The handle of a drive tray turns on this pin, which passes through two steel ears, each 1 mm thick with a 3.2 mm hole. Taking the lower ear's underside as zero, the upper ear's top is at 19.7 mm, a cover's roof at 21.5 mm, and 2.2 mm are free below. The pin goes in from below through a 6.2 mm opening and is secured from the front, above the upper ear, with an E-clip DIN 6799 2.3, 0.6 mm thick. A hand forcing the open handle sideways puts 240 N on it, at worst midway between the ears, which are 17.7 mm apart inside. Yearly need: 200,000.

Bending decides the material: 240 x 17.7 / 4 = 1,060 N mm on a 3 mm shank of 2.65 mm³ is 400 MPa. Soft steel would stay bent, so the pin is 23MnB4 hardened to 32 HRC, then zinc plated.

It is cold headed, which suits the volume and wastes no metal. The head is 5.5 mm wide, to pass the 6.2 mm opening, and 1 mm high.

The clip's groove is rolled, 2.3 mm in diameter, from 19.9 to 20.55 mm. That leaves 0.25 mm of end play: 0.2 mm above the upper ear, and 0.05 mm between the clip and its groove. The groove lies outside both ears, so it weakens no part that bends. From there the end narrows to 2.85 mm and is chamfered, which helps it find the second hole. At 21.3 mm long, the pin stays 0.2 mm below the roof.

CAD program (OpenSCAD, mm):

```openscad
// Pivot pin. A headed pin, standing on z = 0 with its head below.

$fn = 96;

EAR_Z = [2.3, 23.3];
EAR_DROP = 1.3;
EAR_TOP = EAR_Z[1] - EAR_DROP;
PIN_D = 3;
PIN_TIP = 2.85;
PIN_L = 21.3;
PIN_HEAD = 5.5;
PIN_HEAD_H = 1;
CLIP_GROOVE = 2.3;
CLIP_T = 0.6;
CLIP_Z = EAR_TOP + 0.2;
GROOVE_Z = [CLIP_Z - EAR_Z[0], CLIP_Z - EAR_Z[0] + CLIP_T + 0.05];

module pin_profile() {
    head = PIN_HEAD / 2;
    shank = PIN_D / 2;
    tip = PIN_TIP / 2;
    groove = CLIP_GROOVE / 2;
    polygon([
        [0, -PIN_HEAD_H], [head - 0.3, -PIN_HEAD_H], [head, 0.3 - PIN_HEAD_H], [head, 0], [shank, 0],
        [shank, GROOVE_Z[0] - 0.2], [tip, GROOVE_Z[0]], [groove, GROOVE_Z[0]], [groove, GROOVE_Z[1]],
        [tip, GROOVE_Z[1]], [tip, PIN_L - 0.3], [tip - 0.3, PIN_L], [0, PIN_L]
    ]);
}

module pin() {
    rotate_extrude() pin_profile();
}

pin();
```
